A 6.3 kg drone lands on two of these runners. Two legs hold each one, by tees 50 mm long centred 119 mm either side of its middle; a 3 mm spring pin crosses each tee 136 mm from the middle, and both pins lie in one plane. Tees and end fittings are bored to suit. For stability the runner must reach at least 300 mm ahead and behind. A foam sleeve 119 mm long covers each end and takes the ground's push, up to 185 N at 271 mm from the middle in a hard level landing. For repairs the runner has to draw out lengthwise through both tees. The yearly need is 200, for use on dry ground.

Drawing out through the tees calls for one constant section, so this is plain round tube: 6061-T6, 16 x 1 mm, sawn to 656 mm.

The weakest section is at the pin holes, and in a hard landing the foam pushes up 135 mm outside them. That gives 185 N x 135 mm = 25 N m, and on the 124 mm³ of section modulus that the holes leave it is about 200 MPa, against a yield of 276. A 12 x 1 tube would see over 400 MPa and stay bent.

The pin holes are 3 mm, through both walls, and drilled in one jig so that the two legs line up. The tube is anodised against wear and dirt.

The model, in build123d:

```python
"""Skid."""

from build123d import *

UP = (Align.CENTER, Align.CENTER, Align.MIN)
SKID_D = 16
SKID_WALL = 1
SKID_L = 656
TEE_Y = 119
TEE_PIN_X = 17
PIN_D = 3


def bore(places, d, z0, z1):
    """Cuts upright holes in the part that is being built."""
    with Locations(*[(x, y, z0) for x, y in places]):
        Cylinder(d / 2, z1 - z0, align=UP, mode=Mode.SUBTRACT)


with BuildPart() as skid:
    Cylinder(SKID_D / 2, SKID_L, rotation=(90, 0, 0))
    Cylinder(SKID_D / 2 - SKID_WALL, SKID_L, rotation=(90, 0, 0), mode=Mode.SUBTRACT)
    bore([(0, s * (TEE_Y + TEE_PIN_X)) for s in (-1, 1)], PIN_D, -SKID_D, SKID_D)

result = skid.part
```
